This is the right flank of a worn trunk brace, between pelvis and armpit; five are needed a year. Measure from the hip axis and the body's middle plane. The outer face lies 182 mm out up to 25 mm above the axis, then slopes in to 134 mm at 185 mm above, and goes on straight up. A hip bracket sits on the slope, with M5 threads 13 mm before and behind the axis, 80 and 130 mm up. The back shell laps over the rear edge, with 4.1 mm holes 52 mm behind the axis at 60, 150, 220 and 325 mm up. Two 55 mm straps start 40 mm ahead of the axis, at 13 mm below it and 270 mm above; the lower one pulls forward with up to 510 N. A spare strap loop has two 4.1 mm holes 14 mm apart, centred 25 mm ahead of the axis and 307 mm up. A separate band carries most of the hip's torque. A soft liner goes inside.

The shell bends in one direction only, so it needs no mould. I cut it flat from 4 mm ABS with all its holes, and bend it hot over a simple form. Five a year suit that.

The blank becomes a shell 405 mm high and 115 mm from front to back. Both bends have a 120 mm radius on the outside, which is gentle for the sheet and for the body. The front corners are rounded to 22 and 28 mm, since the wearer bends over them; the rear ones, under the back shell, need only 8 mm.

Each strap has two 4.1 mm holes, 28 mm apart. At 510 N, two 4 mm rivets in a 4 mm wall bear with 510 / (2 x 4 x 4) = 16 MPa, well below ABS's yield. The four holes for the hip bracket are 5.5 mm, so its screws go in from the inside and their heads end up under the liner.

CAD program (CadQuery, mm):

```python
"""Side shell right. Heights (z) are from the floor: the hip axis is at y = 0, z = 1050, and x = 0 is the body's middle plane."""

import math
import cadquery as cq

RIGHT = -1  # the wearer faces -y; his left is +x
CLEAR = {2.5: 2.7, 3: 3.4, 4: 4.5, 5: 5.5, 6: 6.6}  # clearance holes


def both_sides(*spots):
    return [(x, s * y) for x, y in spots for s in (1, -1)]


RIVET_GAP = 14
LOOP_RIVETS = both_sides((-9, RIVET_GAP / 2))
TRUNK_BOTTOM, TRUNK_TOP, TRUNK_FRONT, SIDE_T = 995, 1400, -55, 4
PELVIS, CHEST, WAIST_R = (182, 1075), (134, 1235), 120  # half widths of the side shells, and where their slope begins and ends
WAIST_SLOPE = (PELVIS[0] - CHEST[0]) / (CHEST[1] - PELVIS[1])
SIDE_REAR = 60
SEAM_RIVET_Y = 52
SEAM_RIVETS = (1110, 1200, 1270, 1375)
SIDE_SCREWS = [(y, z) for y in (-13, 13) for z in (1130, 1180)]
SIDE_LOOP = (-25, 1366)  # a spare strap loop above the chest strap
CHEST_STRAP_Z = 1320
PELVIC_STRAP_Z = 1037
BELT_RIVET_Y = -40
BELT_RIVETS = (-14, 14)
BELTS = {"Pelvic strap": PELVIC_STRAP_Z, "Chest strap": CHEST_STRAP_Z}

WAIST_TURN = math.atan(WAIST_SLOPE)


def flank(z):
    """x of the side shell's outside, on its straight stretches, and the normal there."""
    if PELVIS[1] < z < CHEST[1]:
        x = PELVIS[0] - (z - PELVIS[1]) * WAIST_SLOPE
        return RIGHT * x, (RIGHT * math.cos(WAIST_TURN), 0, math.sin(WAIST_TURN))
    return RIGHT * (PELVIS[0] if z <= PELVIS[1] else CHEST[0]), (RIGHT, 0, 0)


def waist(grow, bottom, top):
    """The trunk's side line, moved outward by grow: (x, z) of its ends and corners."""
    rise = grow * math.tan(WAIST_TURN / 2)
    line = [(PELVIS[0] + grow, bottom), (PELVIS[0] + grow, PELVIS[1] + rise), (CHEST[0] + grow, CHEST[1] + rise), (CHEST[0] + grow, top)]
    return [(RIGHT * x, z) for x, z in line]


outside = waist(0, TRUNK_BOTTOM, TRUNK_TOP)
inside = waist(-SIDE_T, TRUNK_BOTTOM, TRUNK_TOP)

shell = (
    cq.Workplane("XZ", origin=(0, SIDE_REAR, 0))
    .polyline(outside + inside[::-1])
    .close()
    .extrude(SIDE_REAR - TRUNK_FRONT)
)

# the bends at the pelvis and the chest
for (x, z), radius in (
    (outside[1], WAIST_R),
    (inside[1], WAIST_R - SIDE_T),
    (outside[2], WAIST_R),
    (inside[2], WAIST_R + SIDE_T),
):
    middle = (x, (TRUNK_FRONT + SIDE_REAR) / 2, z)
    shell = shell.edges(cq.selectors.NearestToPointSelector(middle)).fillet(radius)

# the rounded corners
shell = (
    shell.edges("|X and <Y and <Z").fillet(22)
    .edges("|X and <Y and >Z").fillet(28)
    .edges("|X and >Y").fillet(8)
)

spots = [(SEAM_RIVET_Y, z, 4.1) for z in SEAM_RIVETS]
spots += [(y, z, CLEAR[5]) for y, z in SIDE_SCREWS]
spots += [(BELT_RIVET_Y, z + dz, 4.1) for z in BELTS.values() for dz in BELT_RIVETS]
spots += [(SIDE_LOOP[0] + y, SIDE_LOOP[1] + x, 4.1) for x, y in LOOP_RIVETS]

# holes, square to the sheet
for y, z, d in spots:
    x, normal = flank(z)
    plane = cq.Plane(origin=(x, y, z), xDir=(0, 1, 0), normal=normal)
    shell = shell.cut(cq.Workplane(plane).circle(d / 2).extrude(2 * SIDE_T, both=True))

result = shell
```
